One upright bar turns the blades of all three poles of a 600 V switch together. A snap mechanism above the poles throws it through 40°.

Heights count from the top face of the lower bearing bracket.

- Drive three pairs of blades, centred at 65, 180 and 295 mm and 13.2 mm over each pair. Their square holes measure 25.8 mm, and they must slide freely along the bar.
- Fit the square holes of two bushes (25.7 mm at their narrowest) and of the crank that drives it (25.65 mm), which lies from 375.3 to 380 mm. A toggle turns directly above the crank.
- Transmit 26.4 N m, the snap spring's highest torque.
- Keep 50.8 mm over surfaces between phases, and pass a 2,200 V test.
- Be held up and down at the lower bearing with about 1 mm of play. The bush's collar ends at 7.8 mm there. The bracket is 4.76 mm thick, with a 42 mm hole.
- 1,500 a year.

The bar touches the blades of all three phases, so it must insulate as well as turn them. G10, a glass epoxy laminate, does both. It comes as 25.4 mm square bar, which drives blades, crank and bushes through their square holes without keys. As pressed, the laminate can be several tenths of a millimetre over its nominal thickness, and the crank's hole leaves only 0.25 mm, so the bar must be bought ground to 25.4 ± 0.1 mm both ways. Sawing to length and drilling two holes then finishes it.

Between neighbouring blade pairs 115 − 13.2 = 101.8 mm of bar remains, twice the 50.8 mm asked. The torque gives 26,400 / (0.208 × 25.4³) = 7.7 MPa of shear.

The bar is 396.5 mm long. Drawn in the middle of its play, its top ends 0.3 mm below the toggle, so it fills nearly the whole depth of the crank. From there it can rise 0.5 mm, and would then rub on the toggle; only its weight keeps it clear.

Two 4 mm cross holes, at 10.3 and −7.3 mm, take pins above the bush's collar and below the bracket. They leave 1 mm of play. Both lie below the lowest blades, where the bar carries no driving torque.

The model, in build123d:

```python
"""Rotor. Its origin is the middle of its top end, 379.8 above the top face of the lower bearing bracket.
SHELF_Z and MECH_Z, the top faces of the lower and upper bearing plates, count from the bottom of the switch's case."""

from build123d import *

RIGHT = Vector(1, 0, 0)
HANGING = (Align.CENTER, Align.CENTER, Align.MAX)
PLATE = 4.76
PLAY = 0.3
ROTOR_SQ = 25.4
BUSH_COLLAR = 7.8
END_FLOAT = 0.5
SHELF_Z = 70
CROSS_PIN = 4
MECH_Z = 437
CRANK_LEVEL = END_FLOAT + BUSH_COLLAR
TOGGLE_LEVEL = CRANK_LEVEL + PLATE
ROTOR_TOP = MECH_Z + TOGGLE_LEVEL - PLAY
ROTOR_FOOT = SHELF_Z - PLATE - 12
CROSS_PIN_ZS = (SHELF_Z + CRANK_LEVEL + CROSS_PIN / 2, SHELF_Z - PLATE - END_FLOAT - CROSS_PIN / 2)


def facing(way, points):
    """Places whose z axis points that way."""
    return [Plane(Vector(point), z_dir=way).location for point in points]


def holes(way, d, points, reach=8):
    """Round holes in the piece being built, to both sides of each point."""
    with Locations(*facing(way, points)):
        Cylinder(d / 2, 2 * reach, mode=Mode.SUBTRACT)


with BuildPart() as rotor:
    Box(ROTOR_SQ, ROTOR_SQ, ROTOR_TOP - ROTOR_FOOT, align=HANGING)
    holes(RIGHT, CROSS_PIN, [(0, 0, z - ROTOR_TOP) for z in CROSS_PIN_ZS], reach=ROTOR_SQ)

result = rotor.part
```
